- Closes the service opening in the roof of an unmanned helicopter, over belt drive and electronics, against rain and spray.
- It must come off with the rotor in place.
- Datum: mast axis; x aft.
- Roof: a gently crowned skin, 220 mm wide at the flanks, falling toward the tail. The mast passes through a 112 mm round hole.
- Opening: runs from x = 0, where it joins that hole, to x = 395, up to 76 mm to each side. Tabs of skin reach into it to carry well nuts: its edge steps in to 60 mm at x = 130 and to 56 mm at x = 335.
- Fixing: six rubber well nuts, M4, at x = −100 and 130 (72 mm to each side) and x = 335 (68 mm). Their flanges stand 1.2 mm above the skin.
- Load: rotor downwash and handling.
- 120 a year. Visible, in the customer's colour.

To come off under the rotor, the cover must pass the mast, so it is U-shaped: a slot 112 mm wide, open to the front, with a round end at x = 56. It lifts by about 12 mm and slides aft.

It follows the roof with a gap of 1.2 mm, the height of the well nuts' flanges, so it rests on rubber and doesn't chafe. At its widest, 176 mm, it laps over the opening's edges by 12 mm on each side, and by 47 at the tail. Rain therefore runs off past these edges without a seal; whether blown spray creeps under them is to be tested. At the mast there is no lap: behind x = 0 the opening has taken away the edge of the 112 mm hole, so the slot's round end hangs free, and the hole stays open. Rain and spray still fall through it onto the drive, and the same test must show whether they splash from there to the electronics. Over the drive, then, the cover misses its need. It can't close the hole, because the rotor's links turn in it with the mast: the frame must get a splash guard round the mast, between the hole and the belt.

At 120 a year a large, shallow shape like this is a case for vacuum-forming. I use ABS with a 1.6 mm wall, trimmed on the router and painted. The six 4.5 mm holes are drilled in a jig, square to the skin.

The model, in CadQuery:

```python
"""Roof cover. Laps over the roof's skin round the opening; under it lie the belt drive and the electronics."""

import math
import cadquery as cq

CLEAR = {3: 3.4, 4: 4.5, 5: 5.5, 6: 6.6, 8: 9}  # ISO 273 medium
CHINE_Z, SKIN, CROWN = 344, 1.6, 0.06
CANOPY_ROWS = [  # x, half width, bottom, top, then fullness and lean above and below the chine
    (-564, 5, 336, 349, 2.4, 0.2, 2, 0.3), (-550, 19, 327, 362, 3, 0.3, 2.4, 0.35), (-510, 46, 305, 393, 4, 0.36, 3, 0.4),
    (-446, 76, 278, 440, 5, 0.38, 4, 0.42), (-386, 96, 265, 482, 5.5, 0.34, 5, 0.38), (-316, 107, 264, 515, 5.5, 0.26, 6, 0.3),
    (-240, 110, 264, 525, 5.2, 0.13, 6, 0.22), (-150, 110, 264, 532, 5, 0, 6, 0.16), (-60, 110, 264, 539, 5, 0, 6, 0.16),
    (150, 110, 264, 540, 5, 0, 6, 0.16), (270, 108, 290, 540, 5, 0, 5, 0.22), (350, 102, 310, 521, 5, 0, 4, 0.3),
    (420, 92, 322, 485, 5, 0.02, 3, 0.3), (460, 84, 328, 457, 4.6, 0.04, 3, 0.3)]
MAST_OPENING = 112
COVER_PLAN = [(442, 0), (442, 62, 12), (400, 80, 80), (290, 88, 400), (-104, 88, 30), (-142, 56, 4)]  # its starboard edge, from the tail forward
COVER_LIFT = 1.2
COVER_SCREWS = [(-100, 72), (130, 72), (335, 68)]
REAR_Z = 428
HUB_LOW = 554


def outline(corners, z):
    """A closed outline at height z, rounded at each (x, y, corner radius) between its two ends."""
    path = cq.Workplane("XY", origin=(0, 0, z)).moveTo(*corners[0][:2])
    for before, (x, y, r), after in zip(corners, corners[1:], corners[2:]):
        b = cq.Vector(x, y)
        p = (cq.Vector(*before[:2]) - b).normalized()
        q = (cq.Vector(*after[:2]) - b).normalized()
        half = p.getAngle(q) / 2
        start, end = b + p * (r / math.tan(half)), b + q * (r / math.tan(half))
        middle = b + (p + q).normalized() * (r / math.sin(half) - r)
        path = path.lineTo(start.x, start.y).threePointArc((middle.x, middle.y), (end.x, end.y))
    return path.close()


def canopy_row(x):
    """The canopy's sizes at x, on curves that never overshoot its rows."""
    rows = CANOPY_ROWS
    k = min(max(sum(r[0] <= x for r in rows) - 1, 0), len(rows) - 2)
    rates = [[(v - u) / (b[0] - a[0]) for u, v in zip(a, b)] for a, b in zip(rows, rows[1:])]
    slopes = [rates[0], *([2 * p * q / (p + q) if p * q > 0 else 0 for p, q in zip(a, b)] for a, b in zip(rates, rates[1:])), rates[-1]]
    h = rows[k + 1][0] - rows[k][0]
    t = (x - rows[k][0]) / h
    return [(1 + 2 * t) * (1 - t) ** 2 * a + t * (1 - t) ** 2 * h * p + t * t * (3 - 2 * t) * b + t * t * (t - 1) * h * q
            for a, b, p, q in zip(rows[k], rows[k + 1], slopes[k], slopes[k + 1])]


def flank(x, upper, count=14):
    """Evenly spaced points from the chine to the middle of the roof or floor."""
    _, half, z0, z1, *shape = canopy_row(x)
    high, (n, lean) = (z1 - CHINE_Z, shape[:2]) if upper else (z0 - CHINE_Z, shape[2:])
    fine = []
    for k in range(121):
        c, s = math.cos(k * math.pi / 240), math.sin(k * math.pi / 240)
        r = (abs(c) ** n + s ** n) ** (-1 / n)
        y = half * (1 - lean * r * s) * r * c
        fine.append(cq.Vector(x, y, CHINE_Z + r * s * (high - math.copysign(CROWN * y, high))))
    run = [0]
    for a, b in zip(fine, fine[1:]):
        run.append(run[-1] + (b - a).Length)
    points = []
    for k in range(count + 1):
        s = run[-1] * k / count
        i = min(sum(d <= s for d in run) - 1, 119)
        points.append(fine[i] + (fine[i + 1] - fine[i]) * ((s - run[i]) / (run[i + 1] - run[i])))
    return points


def canopy_section(x, inset):
    """The starboard half at x, inset from the skin, with a drafted skirt past the middle."""
    sides = []
    for up in (1, -1):
        points, ahead = flank(x, up > 0), flank(x + 1, up > 0)
        last = len(points) - 1
        alongs = [(points[min(k + 1, last)] - points[max(k - 1, 0)]).normalized() for k in range(last + 1)]
        outs = [cq.Vector(0, t.z, -t.y) * up for t in alongs]
        moved = [p - n * (inset * math.hypot(1, n.dot(q - p))) for p, q, n in zip(points, ahead, outs)]
        to_chine, to_middle = (CHINE_Z - moved[0].z) / alongs[0].z, -moved[-1].y / alongs[-1].y
        sides.append([p + t * (to_chine + (to_middle - to_chine) * k / last) for k, (p, t) in enumerate(zip(moved, alongs))])
    chine, top, bottom, skirt = (sides[0][0] + sides[1][0]) * 0.5, sides[0][-1], sides[1][-1], 8 + inset
    corners = [top, top + cq.Vector(0, -skirt, skirt / 10), bottom + cq.Vector(0, -skirt, -skirt / 10), bottom]
    curves = [cq.Edge.makeSpline([chine, *s[1:]], parameters=[float(k) for k in range(len(s))]) for s in sides]
    lines = [cq.Edge.makeLine(a, b) for a, b in zip(corners, corners[1:])]
    return cq.Wire.assembleEdges(curves + lines)


def canopy(x0, x1, inset=0, count=40):
    return cq.Solid.makeLoft([canopy_section(x0 + (x1 - x0) * k / count, inset) for k in range(count + 1)])


def roof_at(x, y):
    """The place on the skin above (x, y), with z looking out."""
    def spot(u, v):
        fine = flank(u, True, 100)
        a, b = next((a, b) for a, b in zip(fine, fine[1:]) if b.y <= abs(v))
        return cq.Vector(u, v, a.z + (b.z - a.z) * (abs(v) - a.y) / (b.y - a.y))
    out = (spot(x + 2, y) - spot(x - 2, y)).cross(spot(x, y + 2) - spot(x, y - 2))
    return cq.Plane(origin=spot(x, y), normal=out)


# the starboard half, round the mast opening and back along the middle
COVER = [*COVER_PLAN, (MAST_OPENING / 2, MAST_OPENING / 2, MAST_OPENING / 2), (MAST_OPENING / 2, 0)]
COVER_SPAN = (COVER_PLAN[-1][0] - 4, COVER_PLAN[0][0] + 4)

cover = (
    cq.Workplane(obj=canopy(*COVER_SPAN, -COVER_LIFT - SKIN))
    .cut(cq.Workplane(obj=canopy(COVER_SPAN[0] - 2, COVER_SPAN[1] + 2, -COVER_LIFT)))
    .intersect(outline(COVER, REAR_Z).extrude(HUB_LOW - REAR_Z))
)
for x, y in COVER_SCREWS:
    cover = cover.cut(cq.Workplane(roof_at(x, y)).workplane(offset=-1).circle(CLEAR[4] / 2).extrude(6))

result = cover.mirror("XZ", union=True)
```
